Please design the piston of a single-acting cylinder: 50 mm aluminium bore, 74 mm stroke, 7.6 bar from behind, about 2 m/s. Positions run rearwards from its front face.

It sits on a rod with a 7.97 mm shank. An O-ring of 1.5 mm cord, in a groove in the shank at 5.5 mm, seals against the piston's hole and enters it from the front. A hexagon on the rod, 12.7 mm across flats, takes the thrust at 1 mm. A washer, 16 mm across and 1.6 mm thick, and an M8 nut clamp it from behind at 2 Nm; the washer must not stand proud of the rear face. The seal is a bought lip seal, 50 × 40 × 5 mm, its lips facing the pressure. Return springs, 25 mm outside, press on the front with 31 to 108 N and need centring.

In front the piston stops on a rubber washer with a 28 mm hole. At rest it leans on the cylinder's floor, which is flat outside a 32.5 mm recess. The two stops are 86.5 mm apart. Greased, in workshops from frost to summer heat. 1,000 a year.

Acetal runs on greased aluminium without scoring it, so the piston can be its own guide and needs no separate ring. At this volume it is turned from bar.

The front land is 49.7 mm across and 3.5 mm wide. Its 0.3 mm of play allows for heat: 30 degrees of warming adds about 0.16 mm to the diameter.

Behind the land a 40 mm seat, 5.5 mm long, takes the 5 mm seal. The rear flange is only 45 mm across, which holds the seal in but lets air reach its lips.

The front face has a dish 25.5 mm wide and 1 mm deep. It centres the outer spring and brings the rod's shoulder to the right place. The hexagon bears on about 76 mm², so full thrust presses with 1,492 / 76 = 20 MPa, which acetal stands. At the back a 16.5 mm counterbore sinks the washer flush, and the flange rests on the cylinder's floor.

CAD program (CadQuery, mm):

```python
"""Piston."""

import cadquery as cq

EDGE = 0.5
SPRING_SEAT_D = 25.5
PISTON_D = 49.7
PISTON_L = 12.5
SEAL_SEAT_D = 40
SEAL_SEAT = (3.5, 9)
PISTON_BACK_D = 45
PISTON_HOLE, PISTON_DISH, WASHER_SEAT_D, WASHER_T = 8, 1, 16.5, 1.6  # the dish centres the springs


# Stepped body along X, with its outer rims chamfered
body = (
    cq.Workplane("YZ")
    .circle(PISTON_D / 2)
    .extrude(SEAL_SEAT[0])
    .faces("<X")
    .edges()
    .chamfer(EDGE)
    .faces(">X")
    .workplane()
    .circle(SEAL_SEAT_D / 2)
    .extrude(SEAL_SEAT[1] - SEAL_SEAT[0])
    .faces(">X")
    .workplane()
    .circle(PISTON_BACK_D / 2)
    .extrude(PISTON_L - SEAL_SEAT[1])
    .faces(">X")
    .edges()
    .chamfer(2 * EDGE)
)

# Spring dish and through hole from the front, washer seat from the back
result = (
    body.faces("<X")
    .workplane()
    .cboreHole(PISTON_HOLE, SPRING_SEAT_D, PISTON_DISH)
    .faces(">X")
    .workplane()
    .circle(WASHER_SEAT_D / 2)
    .cutBlind(-WASHER_T)
    .edges("%CIRCLE")
    .edges(cq.selectors.RadiusNthSelector(0))
    .edges("<X")
    .chamfer(EDGE)
)
```
